Each incoming 200 A feeder, up to 4/0 copper or 250 kcmil compact aluminium, is clamped to the main breaker of an outdoor panel by one of these, so two per panel make 120,000 a year. Measured from the top of the copper strap it sits on, which is 24 mm wide and 3 thick with a 6.6 mm hole, the cable enters through a 20 mm opening centred 19.25 up, and an M16 set screw comes down from above; an M6 × 12 screw with a 1.5 mm washer comes up through the strap. The moulded chamber is 31.8 mm wide and 26 long at its foot and 67.5 high, and the part must not turn on its single screw while the cable is tightened, nor corrode in damp air at -25 to 40 °C.

Its outline is the same from end to end, so it is sawn from an aluminium extrusion, then drilled, tapped and tinned. Tin lets it touch both copper and aluminium conductors without corroding.

- **Groove:** two ribs, 2 mm deep, straddle the strap with 0.2 mm each side. They stop the lug turning when the large screw is tightened.
- **Floor:** 11 mm thick. The lower screw enters 12 − 1.5 − 3 = 7.5 mm and ends 3.5 mm short of the cable.
- **Bore:** 16.5 mm, centred on the cable opening. The M16 screw nearly spans it, so strands can't slip past its edge.
- **Top:** 11.5 mm of metal above the bore gives the M16 screw over five turns.
- **Outside:** 31 mm wide, 24 long and 39 high above the strap. That fits the chamber and leaves at least 4 mm of wall round the M16 thread.
- **Contact:** the seat on the strap is 24 × 24 mm less the hole, so 200 / 542 = 0.4 A/mm².

The part in build123d (millimetres):

```python
"""Line lug."""

from build123d import *

STRAP_W = 24
LUG_L = 24
LUG_FLOOR = 11
LUG_KEY = 2
LINE_LUG = dict(w=31, h=39, bore=16.5, screw=16, seat=STRAP_W)  # to 4/0 copper or 250 kcmil compact aluminium


def lug(w, h, bore, screw, seat):
    """A set-screw lug; its groove straddles the bar, so that it can't turn."""
    with BuildPart() as part:
        with BuildSketch(Plane.XZ):
            with Locations((0, (h - LUG_KEY) / 2)):
                Rectangle(w, h + LUG_KEY)
            Rectangle(seat + 0.4, LUG_KEY, align=(Align.CENTER, Align.MAX), mode=Mode.SUBTRACT)
            fillet([v for v in vertices() if abs(v.Y) > 1], 0.8)
            with Locations((0, LUG_FLOOR + bore / 2)):
                Circle(bore / 2, mode=Mode.SUBTRACT)
        extrude(amount=LUG_L / 2, both=True)
        with Locations((0, 0, h)):
            Hole(screw / 2, h - LUG_FLOOR - bore / 2)
            Hole(3)
    return part.part


result = lug(**LINE_LUG)
```
